- A platform on a travelling robot carriage, for the vacuum blower and its fittings. One per robot, 200 a year.
- Datum: axis of the front near leg; x runs rearward, y to the far side, in mm.
- Below: four legs of 40 × 40 tube at x 0 and 538, y 0 and 240.
- On top: the blower's pedestal, two upright 5 mm walls at x 93 and 308, from y 102 to 398. The blower weighs 28 kg.
- On top: a hose mast at (138, −100) with a 90 × 90 foot and four M8 screws on a 64 mm square, pulled sideways with up to 100 N, 995 mm up; a hose clamp's M8 stud at (−7, 60).
- Hanging below: air filter at (258, −65) and valve at (48, −65), about 2.5 kg each, each by two M8 screws 56 mm apart in x.
- The carriage speeds up at about 2 m/s². Hands and hoses pass the edges.

Everything stands on or hangs from one flat plate, so it is cut by laser from S235, which welds to the legs below and the pedestal above. It measures 590 × 560 mm: far enough to carry the mast beyond one row of legs and the pedestal beyond the other.

The threads set its thickness. At 8 mm, the mast's screws and the clamp's stud have a full diameter of M8 thread in the plate itself and need no nuts underneath. The mast asks for the most strength: 100 N × 995 mm, on the 90 mm width of its foot less two threads, bends the plate with 126 MPa, about half its yield. Filter and valve hang from screws through plain 9 mm holes.

The corners have a 10 mm radius, and the edges are broken by 0.3 mm for hands and hoses. Paint follows after welding.

CAD program (CadQuery, mm):

```python
"""Blower deck.
Drawn where it stands on the robot: x runs forward (the brief's runs rearward), y to the far side and z up from the floor.
The brief's datum, the axis of the front near leg, is at x -622, y -100; the plate's underside is at z 742."""

import cadquery as cq

TAPPED = 8  # M8, right through the plate
CLEARANCE = 9
EDGE_BREAK = 0.3  # of the cut edges that a hand or a cable meets

DECK_Z = 742
DECK_THICK = 8
MAST_AT = (-760, -200)
DECK_POST = (-615, -40)
FILTER_AT = (-880, -165)
VALVE_AT = (-670, -165)
MAST_SCREWS = [(MAST_AT[0] + u, MAST_AT[1] + v) for u in (-32, 32) for v in (-32, 32)]
HANGER_SCREWS = [(x + u, y) for x, y in (FILTER_AT, VALVE_AT) for u in (-28, 28)]
X0, X1, Y0, Y1 = -1190, -600, -250, 310

deck = (
    cq.Workplane("XY", origin=((X0 + X1) / 2, (Y0 + Y1) / 2, DECK_Z))
    .rect(X1 - X0, Y1 - Y0)
    .extrude(DECK_THICK)
    .edges("|Z")
    .fillet(10)
    .faces("|Z")
    .edges()
    .chamfer(EDGE_BREAK)
)

result = (
    deck.faces(">Z")
    .workplane(origin=(0, 0, 0))
    .pushPoints([DECK_POST] + MAST_SCREWS)
    .hole(TAPPED)
    .pushPoints(HANGER_SCREWS)
    .hole(CLEARANCE)
)
```
